This block joins a welding head to its handle and carries the return current. Datum: the head's rear face and mid-plane; y up, z across, s rearward.

- It seats on the bare edges of two plates, z 13 to 20 on both sides, with M2.5 threads at y ±26, z ±15.4. The laminate between them must not hold the joint open.
- 100 A leaves by an M4 cable lug.
- Drive axis at y 0, z 3.5: an 18 mm insulating skirt reaches s 26. A motor plate seats at s 30, with M2.5 screws 13 mm up and down and 10.5 mm across from the axis; a 14 mm pilot enters 2 mm and needs centring.
- It slides over sleeved 7 mm tubes at y ±21, z 3.5. One carries a terminal 8 mm wide, down to z -10.5. A nipple, 7 mm hexagon, lies at y 21, z -7. A sensor's 1.5 mm lead passes at y -20, z -12.1, with a plug 5.8 x 3.1 mm on its end.
- Handle shells, 71 x 35.4 mm inside, screw onto it and pass on a 300 N pull from a rope anchored at y -6.5, z -9.6.
- 200 a year.

Current and handle loads share this piece, so it is solid 6061-T6, milled and left bare. A flange 70.9 x 35.3 mm and 13.5 mm thick fills the shells with 0.05 mm of play a side. A 32 mm high boss runs back to s 30 for the motor.

The front is relieved by 0.3 mm between z ±13.2. Only two lands 4.45 mm wide touch, and they touch the plates.

One 14 mm bore along the drive axis centres the motor's pilot. In front it opens to 18 mm for the skirt, 26.15 mm deep, so the skirt's end stays 0.15 mm clear.

Two slots, 9 mm wide and 21.5 mm long, pass tubes, terminal, nipple and the sensor's plug, so the block can go on after they are finished. Four clearance holes take the long screws into the plates; a straight 300 N pull puts 75 N on each on average and, as the rope is off centre, about 140 N on the nearest. The lug's M4 thread is in the side of the boss, at z -12.5, and M2.5 threads on all four sides hold the shells.

The part in build123d (millimetres):

```python
"""Neck block.

X runs from the tube's axis toward the head's nose. The head's rear face is at x = -112, so s = -112 - x; y and z are the brief's.
"""

from build123d import *

PITCH = {2: 0.4, 2.5: 0.45, 3: 0.5, 4: 0.7, 5: 0.8}
CORE = {2: 1.6, 2.5: 2.05, 3: 2.5, 4: 3.3, 5: 4.2}
CLEAR = {2: 2.4, 2.5: 2.9, 3: 3.4, 4: 4.5}
THREAD = {"cover": 7.5, "plate": 7, "insert": 6.5, "catch": 6.5, "neck": 7.5, "motor": 6, "lug": 7.5, "shell": 5.5, "end": 10, "board": 3.2, "rope": 6}  # depths
REAR_X = -112
BODY_HALF, PLATE_T = 13, 7
FACE_Z = BODY_HALF + PLATE_T
PARTING_Z = 3.5
COOLANT_Y = 21
RETURN_LUG = (-131.5, 10)
SKIRT_D = 18
SKIRT_X = (-138, -115)
NECK_X, NECK_BOSS_X, NECK_BOSS_HALF, NECK_BOSS_Z, NECK_PLAY = -125.5, -142, 16, -12.5, 0.05
NECK_SCREWS = [(y, z) for y in (26, -26) for z in (15.4, -15.4)]
NECK_RELIEF, NECK_RELIEF_HALF, SKIRT_ROOM = 0.3, BODY_HALF + 0.2, 0.15
NECK_WINDOW, NECK_WINDOW_Z = 9, (-9, PARTING_Z)  # tubes, terminal, gas nipple and the sensor's plug pass through
MOTOR_SCREWS = [(y, z) for y in (13, -13) for z in (10.5, -10.5)]
GEARBOX_PILOT = (14, 5)
NECK_HALF = 38.5
SHELL_WALL = 3
SHELL_FLOOR = 2.3
SHELL_FLOOR_Z = FACE_Z - SHELL_FLOOR
SIDE_SCREWS = [(-121.5, 12), (-121.5, -12)]
TOP_SCREW_X = -119.5
TOP_SCREW_Z = 9.5
ALONG_HANDLE = Plane(origin=(0, 0, PARTING_Z), x_dir=(0, 1, 0), z_dir=(1, 0, 0))  # the drive's axis


def cylinders(points, d, start, end, plane=Plane.XY, mode=Mode.SUBTRACT):
    """Holes, or with Mode.ADD bosses, from start to end along the plane's normal."""
    with Locations(*[plane.location * Location((*p, (start + end) / 2)) for p in points]):
        Cylinder(d / 2, abs(end - start), mode=mode)


def tapped(points, size, face, depth, plane=Plane.XY):
    """Blind threads from face to face + depth, with the core hole two pitches deeper."""
    cylinders(points, size, face, face + depth, plane)
    cylinders(points, CORE[size], face, face + depth + 2 * PITCH[size] * (1 if depth > 0 else -1), plane)


def layer(sketch, start, end, mode=Mode.ADD, plane=Plane.XY):
    extrude(plane.offset(start).location * sketch, amount=end - start, dir=plane.z_dir, mode=mode)


def nearest(sketch, points):
    return [sketch.vertices().sort_by_distance((*p, 0))[0] for p in points]


def outline(points, radii=()):
    """A polygon whose corners have these radii, in turn."""
    with BuildSketch() as sketch:
        with BuildLine():
            Polyline(*points, close=True)
        make_face()
        for point, r in zip(points, radii):
            if r:
                fillet(nearest(sketch, [point]), r)
    return sketch.sketch


def panel(x0, x1, y0, y1, r=0):
    return outline([(x0, y0), (x1, y0), (x1, y1), (x0, y1)], [r] * 4)


high, wide = NECK_HALF - SHELL_WALL - NECK_PLAY, SHELL_FLOOR_Z - NECK_PLAY
with BuildSketch() as windows:
    with Locations(*[(y, sum(NECK_WINDOW_Z) / 2) for y in (COOLANT_Y, -COOLANT_Y)]):
        SlotCenterToCenter(NECK_WINDOW_Z[1] - NECK_WINDOW_Z[0], NECK_WINDOW, rotation=90)
with BuildPart() as part:
    layer(panel(-high, high, -wide, wide, 1), NECK_X, REAR_X, plane=Plane.YZ)
    layer(panel(-NECK_BOSS_HALF, NECK_BOSS_HALF, NECK_BOSS_Z, wide), NECK_BOSS_X, NECK_X, plane=Plane.YZ)
    layer(panel(-NECK_HALF, NECK_HALF, -NECK_RELIEF_HALF, NECK_RELIEF_HALF), REAR_X - NECK_RELIEF, REAR_X, Mode.SUBTRACT, Plane.YZ)
    cylinders([(0, 0)], GEARBOX_PILOT[0], NECK_BOSS_X, REAR_X, ALONG_HANDLE)
    cylinders([(0, 0)], SKIRT_D, SKIRT_X[0] - SKIRT_ROOM, REAR_X, ALONG_HANDLE)
    layer(windows.sketch, NECK_X, REAR_X, Mode.SUBTRACT, Plane.YZ)
    cylinders(NECK_SCREWS, CLEAR[2.5], NECK_X, REAR_X, Plane.YZ)
    tapped(MOTOR_SCREWS, 2.5, NECK_BOSS_X, THREAD["motor"], ALONG_HANDLE)
    tapped([RETURN_LUG], 4, NECK_BOSS_Z, THREAD["lug"])
    for side in (1, -1):
        tapped(SIDE_SCREWS, 2.5, side * wide, -side * THREAD["shell"])
        tapped([(TOP_SCREW_X, TOP_SCREW_Z), (TOP_SCREW_X, -TOP_SCREW_Z)], 2.5, side * high, -side * THREAD["shell"], Plane.XZ)

result = part.part
```
